Rain and sun must be kept off the batteries and electronics on top of a parcel drone. Take the deck's top face and its centre as datum. The deck is a hexagon with flats 220 mm from the centre and six points, 41 mm wide, that reach 267 mm. Two packs with their straps fill 210 x 190 mm in the middle, up to 88 mm high. A satellite antenna, 50 mm across, stands 144 mm from the centre toward one point, and its top is at 106 mm; nothing metallic may cover it. The autopilot and its leads reach 167 mm from the centre toward one flat, up to 45 mm high.

The cover closes on a seal ring, 197 to 200 mm from the centre at the flats, and on hook tabs at 241 mm in each point, both 3 mm high when shut. Under each point lies an arm's hinge, whose top is 2 mm below the datum. Just beyond the point, 270.3 mm from the centre, a latch's catch 18 mm wide rises past the deck; its adjustment can bring it 0.5 mm nearer. A centre post, whose height will be made to suit, comes through a rubber grommet in a 9 mm hole and takes a clip. The driver lifts the cover off at every battery change. 50 a year, without expensive tooling.

Fifty a year rules out an injection mould, so I form it from one ASA sheet over a raised tool. ASA stands sunlight and lets the satellite signal through. The wall is 1.5 mm on average. The cover has about 1.6 times the area of its outline, so the sheet starts at 2.5 mm, and it is blown up before the tool rises, to thin more evenly.

Forming over a tool asks for draft and round corners. The dome is a hexagon 368 mm across flats at its foot, with 5° of draft, 75 mm corner radii and a 52 mm shoulder. Its roof lies 123 mm above the deck inside, and the shoulder still clears the antenna's outer edge.

Round the dome runs a flat skirt that follows the deck's six points. Its underside is 3 mm above the deck, where seal and tabs need it. The rim reaches 1.5 mm below the deck's top face, so water drips off outside the edge. Twelve small buttons stand on the skirt's points. After forming, the rim is trimmed and the 9 mm post hole drilled.

The skirt's tips reach 269.5 mm. Left whole, they would stand only 0.8 mm from the latch catches, or 0.3 mm where a catch is adjusted fully inward. ASA grows about 0.1 mm per metre and kelvin, so 30 K of warming in the sun would take up the wider gap, and 11 K the narrower, and the cover would jam. So each tip has a notch over the catch, 22 mm wide and cut back to 267 mm from the centre, when the rim is trimmed. That leaves 3.3 mm, or 2.8 mm at full adjustment, and even 100 K takes up only 2.7 mm. The notches' corners are rounded to 2 mm, so that cracks don't start there. The notches take the drip edge away there, so water can run onto the deck's points; the seal ring keeps it out of the dome.

The part in CadQuery (millimetres):

```python
"""Cover. z = 0 is its rim, 1.5 mm below the deck's top face; x points to one of the deck's points."""

import math
import cadquery as cq

APOTHEM = 220
MEMBER_L = 202
FORK_W = 41
COVER_H = 126
COVER_WALL = 1.5
SKIRT_H, SKIRT_OVER, SKIRT_TIP, SKIRT_DRAFT = 6, 3.5, 269.5, 8
DOME_APOTHEM, DOME_CORNER, DOME_DRAFT, DOME_SHOULDER, DOME_FOOT = 184, 75, 5, 52, 8
BUMP_R, BUMP_BALL, BUMP_H = (223, 259), 7, 2.5
COVER_HOLE = 9
NOTCH_END, NOTCH_W, NOTCH_R = 267, 22, 2  # in each tip of the skirt, over a latch's catch


def sin(degrees):
    return math.sin(math.radians(degrees))


def cos(degrees):
    return math.cos(math.radians(degrees))


def turned(points, degrees):
    return [(x * cos(degrees) - y * sin(degrees), x * sin(degrees) + y * cos(degrees)) for x, y in points]


def six(body, r):
    """Six copies of a body, one toward each of the deck's points, r from the centre."""
    return cq.Workplane().polarArray(r, 0, 360, 6).eachpoint(lambda loc: body.val().moved(loc))


def on_member(s, out):
    """A point beside the deck's point on +x: out from the centre to the next flat, and s from that flat's middle toward the point."""
    return out * cos(30) + s * sin(30), out * sin(30) - s * cos(30)


def frame_outline(tip, over, inner_r, outer_r):
    """The six-pointed plan of the deck, its sides grown by over and its points reaching tip."""
    shoulder = on_member(MEMBER_L / 2 - over / 2, APOTHEM + over)
    point = [(shoulder[0], -shoulder[1]), (tip, -FORK_W / 2 - over), (tip, FORK_W / 2 + over), shoulder]
    plan = cq.Wire.makePolygon([p for k in range(6) for p in turned(point, 60 * k)], close=True)
    plan = plan.fillet2D(inner_r, [v for v in plan.Vertices() if v.Center().Length < tip - 5])
    return plan.fillet2D(outer_r, [v for v in plan.Vertices() if v.Center().Length > tip])


def rounded_hexagon(apothem, corner):
    corners = [p for k in range(6) for p in turned([(apothem / cos(30), 0)], 60 * k)]
    plan = cq.Wire.makePolygon(corners, close=True)
    return plan.fillet2D(corner, plan.Vertices())


def cover_form(inset, below=0.0):
    """The cover as a solid, inset from its outer face, and carried on below its rim."""
    over = below * math.tan(math.radians(SKIRT_DRAFT)) - inset
    skirt = SKIRT_H - inset
    rim = frame_outline(SKIRT_TIP, SKIRT_OVER, 25, 7)
    if over:
        rim = rim.offset2D(over)[0]
    form = (
        cq.Workplane()
        .add(rim)
        .toPending()
        .extrude(skirt + below, taper=SKIRT_DRAFT)
        .faces(">Z")
        .edges()
        .fillet(4 - inset)
        .translate((0, 0, -below))
    )
    dome = (
        cq.Workplane()
        .add(rounded_hexagon(DOME_APOTHEM - inset, DOME_CORNER - inset))
        .toPending()
        .extrude(COVER_H - SKIRT_H, taper=DOME_DRAFT)
        .faces(">Z")
        .edges()
        .fillet(DOME_SHOULDER - inset)
        .translate((0, 0, skirt))
    )
    form = form.union(dome)
    foot = form.faces("|Z").faces(">Z[1]").val().innerWires()[0]
    form = form.newObject(foot.Edges()).fillet(DOME_FOOT + inset)

    button = (
        cq.Workplane(origin=(0, 0, SKIRT_H + BUMP_H - BUMP_BALL))
        .sphere(BUMP_BALL - inset)
        .intersect(
            cq.Workplane(origin=(0, 0, skirt - 0.5)).box(
                2 * BUMP_BALL, 2 * BUMP_BALL, BUMP_BALL, centered=(True, True, False)
            )
        )
    )
    for r in BUMP_R:
        form = form.union(six(button, r))
    return form


cover = cover_form(0).cut(cover_form(COVER_WALL, 2))
cover = cover.faces(">Z").workplane(origin=(0, 0, COVER_H)).hole(COVER_HOLE, 2 * COVER_WALL)

# room for the catches when the cover grows in the sun
notch = (
    cq.Workplane()
    .box(10, NOTCH_W, 2 * SKIRT_H, centered=(False, True, True))
    .edges("|Z")
    .fillet(NOTCH_R)
)
cover = cover.cut(six(notch, NOTCH_END))

result = cover
```
